- Bridges two printed strips, so that a servo's controller can read where its slider is.
- Datum: on the slider's flat underside, midway between its two studs; y along travel.
- Slider: two 0.6 mm plastic studs at y -1.2 and 1.2 mm, later formed into heads 1.2 mm across. The underside is 3.3 mm wide; the body above spans y -2.45 to 3.35 mm.
- Strips: carbon ink, 1.2 mm wide, centred 1.175 mm to each side, 0.82 mm below the underside. They are 13 mm long and the slider travels 12.6 mm, so contact must fall within 0.2 mm of y 2.2 mm.
- Signal current only. Contact must survive vibration, damp and 50 flying hours, sliding both ways at up to 92 mm/s.
- Yearly need: 100,000.

A light, steady force over a 0.82 mm drop calls for long, thin springs. I stamp the wiper from 0.08 mm phosphor bronze, which is springy and conducts, and plate it with gold on nickel against damp.

Each strip gets two fingers, so one can bounce while the other reads. They are 0.25 mm wide with a 0.15 mm gap, which keeps the pair 0.65 mm wide on a 1.2 mm strip.

The fingers start from a cross bar at the minus y end and slope down at 11 degrees in use, with 3.8 mm legs. That puts the contact at y 2.2 mm. Formed 5 degrees lower when free, they are sprung by 0.33 mm and press with about 0.02 N each. Stress at the root is 0.02 x 3.8 / 0.00027, about 300 MPa.

The tips turn up through 35 degrees, so they slide both ways without digging in. A 1.3 mm tongue between the pairs carries the two 0.7 mm stud holes and supports the heads.

The part in CadQuery (millimetres):

```python
"""Wiper. Its top face is z = 0. Four fingers run from the cross bar down to the two strips."""

import math
import cadquery as cq

AXIS_Z = 2.3
FOOT_Z = -1.45
STUD_PITCH = 2.4
WIPER_T, WIPER_W, WIPER_L, WIPER_BAR = 0.08, 3.0, 4.7, 0.7
TONGUE_W, WIPER_HOLE_D = 1.3, 0.7
FINGER_W, FINGER_GAP, FINGER_ANGLE, FINGER_R = 0.25, 0.15, 11, 0.3
TIP_ANGLE, TIP_L = 35, 0.35
LEG_W = 2 * FINGER_W + FINGER_GAP
TRACK_X = (WIPER_W - LEG_W) / 2  # the strips' middles lie this far to each side of x = 0
TRACK_T = 0.03
FINGER_DROP = AXIS_Z + FOOT_Z - WIPER_T - TRACK_T
FINGER_L = (FINGER_DROP - (2 * FINGER_R + WIPER_T) * (1 - math.cos(math.radians(FINGER_ANGLE)))) / math.sin(math.radians(FINGER_ANGLE))


def finger(x):
    """A finger with its middle at x, drawn from the side; it starts at the back of the cross bar."""
    rise = TIP_ANGLE - FINGER_ANGLE
    a, b = math.radians(FINGER_ANGLE), math.radians(rise)
    down_y, down_z = math.sin(a), math.cos(a) - 1
    tip_y, tip_z = math.sin(a) + math.sin(b), math.cos(a) - math.cos(b)
    outer = FINGER_R + WIPER_T
    return (
        cq.Workplane("YZ", origin=(x, 0, 0))
        .moveTo(-WIPER_L / 2, 0)
        .lineTo(root, 0)
        .tangentArcPoint((outer * down_y, outer * down_z))
        .polarLine(FINGER_L, -FINGER_ANGLE)
        .tangentArcPoint((FINGER_R * tip_y, FINGER_R * tip_z))
        .polarLine(TIP_L, rise)
        .polarLine(WIPER_T, rise - 90)
        .polarLine(TIP_L, rise + 180)
        .tangentArcPoint((-outer * tip_y, -outer * tip_z))
        .polarLine(FINGER_L, 180 - FINGER_ANGLE)
        .tangentArcPoint((root, -WIPER_T), relative=False)
        .lineTo(-WIPER_L / 2, -WIPER_T)
        .close()
        .extrude(FINGER_W / 2, both=True)
    )


root = -WIPER_L / 2 + WIPER_BAR
wiper = (
    cq.Workplane("XY")
    .rect(TONGUE_W, WIPER_L)
    .extrude(-WIPER_T)
    .moveTo(0, (root - WIPER_L / 2) / 2)
    .rect(WIPER_W, WIPER_BAR)
    .extrude(-WIPER_T)
    .pushPoints([(0, -STUD_PITCH / 2), (0, STUD_PITCH / 2)])
    .circle(WIPER_HOLE_D / 2)
    .cutBlind(-WIPER_T)
)
for x in [i * TRACK_X + j * (FINGER_W + FINGER_GAP) / 2 for i in (-1, 1) for j in (-1, 1)]:
    wiper = wiper.union(finger(x))

result = wiper
```
